This cover closes a robot vacuum's dust bin and carries its handle. Datum: robot centre on the floor.

The bin's rim is at z 53.4, x −106.7 to 44.7 and y ±72.2, with 16.7 mm corners and a 1.9 mm wall. A foam seal, 2.1 mm wide, lies on it and is pressed to 1 mm, at which it pushes back with 5 kPa. In the middle of each end wall (front and rear) is a lug, 7.4 mm wide and 1.05 proud, with its underside at z 43.4. The well round the bin leaves 7 mm beyond each end there, 16 mm wide and down to z 36.6. A 1.2 mm wide rib inside the left wall, at x −60, reaches z 51.9: the cover must fit one way only.

Inside, hold down a flap's root, whose top is at z 39.5, at (32.2, ±5).

The handle swings 180° on two 2 × 8 mm pins, knurled at their outer ends, at x −30, z 58.4; its arms lie between y 36 and 40.3 on each side. Lifting takes about 14 N. The owner opens it by hand and wants to see the dirt. 60,000 a year.

Seeing the dirt calls for a clear material, and the catches have to flex, so I mould it in clear ABS. The plate is 1.9 mm thick and lies at z 54.4, on the pressed seal.

A spigot 7 mm deep drops inside the rim, locates the cover and keeps the seal in place. A notch in its left side passes the rib; turned round, the cover won't go down.

At each end a loop snaps over the lug. Its two legs are 3 mm wide and 1.4 thick, and hook about 0.65 mm under the lug. Over 11 mm that bends them by 1.5 × 1.4 × 0.65 / 11² = 1.1 %, which ABS bears if the roots are rounded. A sharp corner where each leg's inner face meets the plate would about double the strain there, to over 2 %, and crack with repeated opening. So these corners have a 0.5 mm round, which only touches the edge of the foam; with it the strain peaks at about 1.3 × 1.1 = 1.4 %. To the 14 N the pressed seal, 560 mm round, adds 560 × 2.1 × 0.005 = 6 N, so each loop carries 10 N: 10 / (2 × 3 × 1.4) = 1.2 MPa in tension, which is little for ABS. Below, the loop flares out by 5 mm as a thumb tab, within the room in the well.

Two 2 mm posts reach down to z 39.5 and hold the flap's root. Two ears outside the handle's arms take the pins as a press fit. Their holes lie across the draw, so two slides core them.

The part in FreeCAD (millimetres):

```python
"""Bin cover."""

import math
import FreeCAD as App
import Part
from FreeCAD import Vector

SIDES = (1, -1)
DRAFT = 1
RIB_DRAFT = 0.5
LEAD_IN = 0.3  # chamfer at the mouth of each seat
PIN_FIT = 0.02
BIN_X, BIN_Y, BIN_Z, BIN_CORNER, BIN_T = (-106, 44), 71.5, (14, 53.4), 16, 1.9
LOOP_Y = (4.3, 7.3)
LOOP_X = (0.3, 1.7)
LOOP_L = 13
LOOP_R = 0.5  # round at the inner roots of the legs, which each opening stretches
LUG_DROP = 11
THUMB_TAB = (5, 4.2)
KEY_X, KEY_DROP = -60, 1.5  # a rib in the bin and a notch in the cover, which therefore fits one way only
CHIMNEY_Z = 39
FLAP_T = 0.5
FLAP_CLAMP_AT = (32.2, 5)
HANDLE_X = -30
HANDLE_R = 2.1
HANDLE_PIN = (2, 8)
HANDLE_EAR_Y = (40.6, 44)
BIN_SEAL_W = BIN_T + 0.2
BIN_SEAL_T = 1.5
SQUEEZED = 2 / 3


def rect(x0, x1, y0, y1, z, r=0):
    if not r:
        return Part.makePolygon([Vector(x0, y0, z), Vector(x1, y0, z), Vector(x1, y1, z), Vector(x0, y1, z), Vector(x0, y0, z)])
    up = Vector(0, 0, 1)
    return Part.Wire([
        Part.makeLine(Vector(x0 + r, y0, z), Vector(x1 - r, y0, z)),
        Part.makeCircle(r, Vector(x1 - r, y0 + r, z), up, 270, 360),
        Part.makeLine(Vector(x1, y0 + r, z), Vector(x1, y1 - r, z)),
        Part.makeCircle(r, Vector(x1 - r, y1 - r, z), up, 0, 90),
        Part.makeLine(Vector(x1 - r, y1, z), Vector(x0 + r, y1, z)),
        Part.makeCircle(r, Vector(x0 + r, y1 - r, z), up, 90, 180),
        Part.makeLine(Vector(x0, y1 - r, z), Vector(x0, y0 + r, z)),
        Part.makeCircle(r, Vector(x0 + r, y0 + r, z), up, 180, 270),
    ])


def block(x0, x1, y0, y1, z0, z1, r=0, angle=DRAFT):
    """The outline stands at z0 and narrows toward z1; a negative angle widens it."""
    outline = rect(x0, x1, y0, y1, z0, r)
    if not angle:
        return Part.Face(outline).extrude(Vector(0, 0, z1 - z0))
    by = abs(z1 - z0) * math.tan(math.radians(angle))
    end = rect(x0 + by, x1 - by, y0 + by, y1 - by, z1, r - by if r else 0)
    return Part.makeLoft([outline, end], True, True)


def post(d, x, y, z0, z1, angle=RIB_DRAFT):
    """A round boss, d across at its free lower end z1 and wider toward its root z0."""
    root = d / 2 + (z0 - z1) * math.tan(math.radians(angle))
    return Part.makeCone(d / 2, root, z0 - z1, Vector(x, y, z1))


def bin_block(by, z0, z1, angle=DRAFT):
    return block(BIN_X[0] - by, BIN_X[1] + by, -BIN_Y - by, BIN_Y + by, z0, z1, BIN_CORNER + by, angle)


BIN_TOP = BIN_Z[1]
BIN_FLARE = (BIN_TOP - BIN_Z[0]) * math.tan(math.radians(DRAFT))
BIN_ENDS = [  # x points outward from the rim
    App.Placement(Vector(BIN_X[1] + BIN_FLARE, 0, 0), App.Rotation()),
    App.Placement(Vector(BIN_X[0] - BIN_FLARE, 0, 0), App.Rotation(Vector(0, 0, 1), 180)),
]
COVER_Z = BIN_TOP + BIN_SEAL_T * SQUEEZED
LUG_Z = COVER_Z - LUG_DROP
HANDLE_Z = COVER_Z + BIN_T + HANDLE_R + 0.02


def loop_window():
    return block(0, 8, -LOOP_Y[0], LOOP_Y[0], LUG_Z, COVER_Z + BIN_T + 1, angle=-RIB_DRAFT)


def loop_width():
    return block(-1, 3 * THUMB_TAB[0], -LOOP_Y[1], LOOP_Y[1], COVER_Z, COVER_Z - 2 * LOOP_L, angle=RIB_DRAFT)


def loop_profile():
    """The inner and the outer face of a loop, from the cover down to the end of its thumb tab."""
    knee, (out, down), lean = COVER_Z - LOOP_L, THUMB_TAB, LOOP_L * math.tan(math.radians(RIB_DRAFT))
    inner = [(LOOP_X[0], COVER_Z), (LOOP_X[0] + lean, knee), (LOOP_X[1] + out - 1, knee - down)]
    return inner, [(LOOP_X[1], COVER_Z), (LOOP_X[1] + lean, knee + 0.8), (LOOP_X[1] + out, knee - down + 0.9)]


def loop_prism():
    """A loop as seen from the side, with the round at its root; what lies above the plate's underside is cut off by its width."""
    inner, outer = loop_profile()
    under, top = COVER_Z + 0.02, COVER_Z + 1  # the round runs a little into the plate
    points = [(LOOP_X[1], top), (-1, top), (-1, under), (LOOP_X[0], under), *inner[1:], (outer[-1][0], inner[-1][1]), *outer[::-1]]
    y = LOOP_Y[1] + 1
    outline = Part.makePolygon([Vector(px, -y, pz) for px, pz in points + points[:1]])
    prism = Part.Face(outline).extrude(Vector(0, 2 * y, 0))
    root = Vector(LOOP_X[0], 0, under)
    return prism.makeFillet(LOOP_R, [e for e in prism.Edges if e.CenterOfMass.distanceToPoint(root) < 1e-3])


def handle_bore(side):
    d = HANDLE_PIN[0] - PIN_FIT
    y0, y1 = HANDLE_EAR_Y
    out = Vector(0, side, 0)
    bore = Part.makeCylinder(d / 2, y1 - y0 + 0.5, Vector(HANDLE_X, side * (y0 - 0.5), HANDLE_Z), out)
    lead_in = Part.makeCone(d / 2 - 0.1, d / 2 + LEAD_IN + 0.1, LEAD_IN + 0.2, Vector(HANDLE_X, side * (y1 - LEAD_IN - 0.1), HANDLE_Z), out)
    return bore.fuse(lead_in)


cover = bin_block(BIN_FLARE, COVER_Z, COVER_Z + BIN_T, 0)
cover = cover.fuse(bin_block(BIN_FLARE - BIN_SEAL_W, COVER_Z, COVER_Z - 7))  # spigot, round which the seal lies
cover = cover.cut(bin_block(BIN_FLARE - BIN_T - 1.7, COVER_Z, COVER_Z - 8, -DRAFT))
cover = cover.cut(block(KEY_X - 1.6, KEY_X + 1.6, BIN_Y - 6, BIN_Y, COVER_Z - 8, BIN_TOP - KEY_DROP + 0.5, angle=3))

loop = loop_prism().common(loop_width())
lip = block(-1, LOOP_X[1], -LOOP_Y[1], LOOP_Y[1], COVER_Z, COVER_Z + BIN_T, angle=0)
for end in BIN_ENDS:
    matrix = end.toMatrix()
    cover = cover.fuse(lip.transformed(matrix)).fuse(loop.transformed(matrix)).removeSplitter()
    cover = cover.cut(loop_window().transformed(matrix))

for side in SIDES:  # these hold the flap's root down
    cover = cover.fuse(post(2, FLAP_CLAMP_AT[0], side * FLAP_CLAMP_AT[1], COVER_Z + 0.5, CHIMNEY_Z + FLAP_T))

for side in SIDES:  # ears of the handle; a flat punch presses each pin in until it meets the ear
    y0, y1 = sorted(side * y for y in HANDLE_EAR_Y)
    ear = Part.makeCylinder(2.4, y1 - y0, Vector(HANDLE_X, y0, HANDLE_Z), Vector(0, 1, 0))
    foot = Part.makeBox(4.8, y1 - y0, HANDLE_Z - COVER_Z - 1, Vector(HANDLE_X - 2.4, y0, COVER_Z + 1))
    cover = cover.fuse(ear.fuse(foot).removeSplitter()).removeSplitter()
    cover = cover.cut(handle_bore(side))

result = cover.removeSplitter()
Part.show(result)
```
